Three inductive sensors tell a controller which station of a turning table is in front. Each needs a target that passes over it once a turn.

1. The target is fixed under the table's steel plate, which may be tapped.
2. The sensor is an M12 type with 4 mm range, looking up. Its face is 17 mm below the plate.
3. The three sensors stand at radii of 280, 308 and 336 mm, one target to each. A target must not reach a neighbour's sensor.
4. The target's sensed part may span no more than 1.5° to each side of the station.
5. Fasteners must not trigger the sensor.
6. Welding spatter is about; the target is never touched in use.
7. Quantity: 120 a year, one design for all three radii.

Only a short piece of steel should come within the sensor's 4 mm, so the flag is a low foot with a raised nose. The nose is 15 mm high and leaves a 2 mm gap. It is 12 mm long, which at 280 mm radius spans 6 / 280 = 1.2° to each side, and less on the outer tracks.

The foot is 4 mm thick and stays 13 mm from the sensor. Its two M5 heads are still 8 mm away, twice the range, so they give no signal.

The flag is 20 mm wide. With tracks 28 mm apart, that leaves 12 mm to the edge of a neighbour's sensor. The foot is 70 mm long, with its screws 52 mm apart.

I saw it from mild steel flat bar, which the sensors detect at full range, mill it down on both sides of the nose and zinc plate it.

The part in CadQuery (millimetres):

```python
"""Station flag, drawn upside down: z = 0 bears against the underside of the table's plate, and the nose points down to the sensor."""

import cadquery as cq

FLAG, FLAG_SCREWS, FLAG_NOSE, FLAG_FOOT = (70, 20, 15), 52, 12, 4  # only the nose comes within the switch's range
CLEAR = {4: 4.5, 5: 5.5, 6: 6.6, 8: 9, 10: 11, 12: 13.5, 16: 17.5}
FLAG_HOLES = [(-FLAG_SCREWS / 2, 0), (FLAG_SCREWS / 2, 0)]

length, width, height = FLAG
flag = (
    cq.Workplane("XY")
    .rect(length, width)
    .extrude(FLAG_FOOT)
    .union(cq.Workplane("XY").rect(FLAG_NOSE, width).extrude(height))
    .cut(cq.Workplane("XY").pushPoints(FLAG_HOLES).circle(CLEAR[5] / 2).extrude(FLAG_FOOT))
)

result = flag
```
